Under the nose of a small tracked robot, the two hull sides stand 137 mm apart between their inner faces and need a cross piece that ties them together and carries a line sensor. With x rearward from the middle road wheel and z up from the floor, each side has 3.4 mm holes at x = −88 and −68, z = 42, for M3 screws put in from outside; the sensor hangs on two M3-tapped spacers at x = −97.5, 16 mm apart across the hull, whose upper ends lie at z = 35, and it must shift at least 5 mm to either side for centring. Each track's front wheel, at x = −120, pulls rearward with up to 73 N, 26 mm outside its hull side, and so tries to twist the sides; the robot runs in dry rooms, and 2,000 are built a year.

The piece has to meet two upright walls and offer a level face at z = 35. A shallow channel does this: a flat floor, 48 mm long, with a flange turned up at each end. It is laser cut from 1.5 mm 5052-H32, bent twice and anodised. At this volume it needs no tool of its own.

The flanges stand 12 mm high and run the full 48 mm, so each side is held along a length and by two screws 20 mm apart, which resists the twist from the front wheels. Their 4.2 mm holes take press-in M3 nuts, since the screws come from outside.

The sensor's two screws share one slot across the middle, 3.2 mm wide. Its end centres lie 16 mm from the centreline and the screws at 8 mm, so the sensor can move 8 mm either way. Four more slots of the same width lie beside it.

The model, in FreeCAD:

```python
"""Chin plate. The cross plate under the nose, which carries the line sensor.
x is rearward from the middle road wheel; z = 0 is the plate's underside, which lies 35 mm above the ground."""

from math import atan2, cos, degrees, radians, sin

import FreeCAD as App
import Part
from FreeCAD import Vector

SLOT = 3.2
CLINCH_HOLE = 4.2
HULL_T = 1.5
HULL_Y = 70
INNER_Y = HULL_Y - HULL_T
HULL_FLANGE = 11
CHIN_Z, CHIN_FRONT, CHIN_REAR = 35, -108, -60
CHIN_SCREWS_X, CHIN_SCREW_Z = (-88, -68), 42
LINE_POST_X = -97.5
LINE_POST_Y = 8


def polar(radius, angle, centre=(0, 0)):
    return centre[0] + radius * cos(radians(angle)), centre[1] + radius * sin(radians(angle))


def arcs_and_lines(runs):
    """A face through single points and three-point arcs, joined by straight lines."""
    edges = []
    for run, following in zip(runs, runs[1:] + runs[:1]):
        if len(run) == 3:
            edges.append(Part.Arc(*run).toShape())
        if (following[0] - run[-1]).Length > 1e-6:
            edges.append(Part.LineSegment(run[-1], following[0]).toShape())
    return Part.Face(Part.Wire(edges))


def slot(a, b, wide):
    way = degrees(atan2(b[1] - a[1], b[0] - a[0]))
    face = arcs_and_lines([[Vector(*polar(wide / 2, way + turn + k, end), 0) for k in (-90, 0, 90)]
                           for end, turn in ((b, 0), (a, 180))])
    return face.extrude(Vector(0, 0, HULL_T))


def bend(y, radius, angles):
    """Three points of a bend's arc in the cross-section, about the bend's axis at y."""
    return [Vector(CHIN_FRONT, *polar(radius, angle, (y, 2 * HULL_T))) for angle in angles]


flat = INNER_Y - 2 * HULL_T
top = 2 * HULL_T + HULL_FLANGE - 2

# Cross-section of the plate with its two upturned flanges
section = arcs_and_lines([
    bend(flat, 2 * HULL_T, (-90, -45, 0)),
    [Vector(CHIN_FRONT, INNER_Y, top)],
    [Vector(CHIN_FRONT, INNER_Y - HULL_T, top)],
    bend(flat, HULL_T, (0, -45, -90)),
    bend(-flat, HULL_T, (270, 225, 180)),
    [Vector(CHIN_FRONT, -INNER_Y + HULL_T, top)],
    [Vector(CHIN_FRONT, -INNER_Y, top)],
    bend(-flat, 2 * HULL_T, (180, 225, 270)),
])
plate = section.extrude(Vector(CHIN_REAR - CHIN_FRONT, 0, 0))

# Rounded upper corners of the flanges
corners = [e for e in plate.Edges if e.CenterOfMass.z > top - 0.01 and e.Length < HULL_T + 0.01]
plate = plate.makeFillet(3, corners)

cuts = [slot((LINE_POST_X, -LINE_POST_Y - 8), (LINE_POST_X, LINE_POST_Y + 8), SLOT)]
for way in (-1, 1):
    cuts += [slot((x, 26 * way), (x, 55 * way), SLOT) for x in (LINE_POST_X, -72)]

# Clinch holes, through both flanges
for x in CHIN_SCREWS_X:
    cuts.append(Part.makeCylinder(CLINCH_HOLE / 2, 2 * HULL_Y,
                                  Vector(x, -HULL_Y, CHIN_SCREW_Z - CHIN_Z), Vector(0, 1, 0)))

result = plate.cut(cuts)
Part.show(result)
```
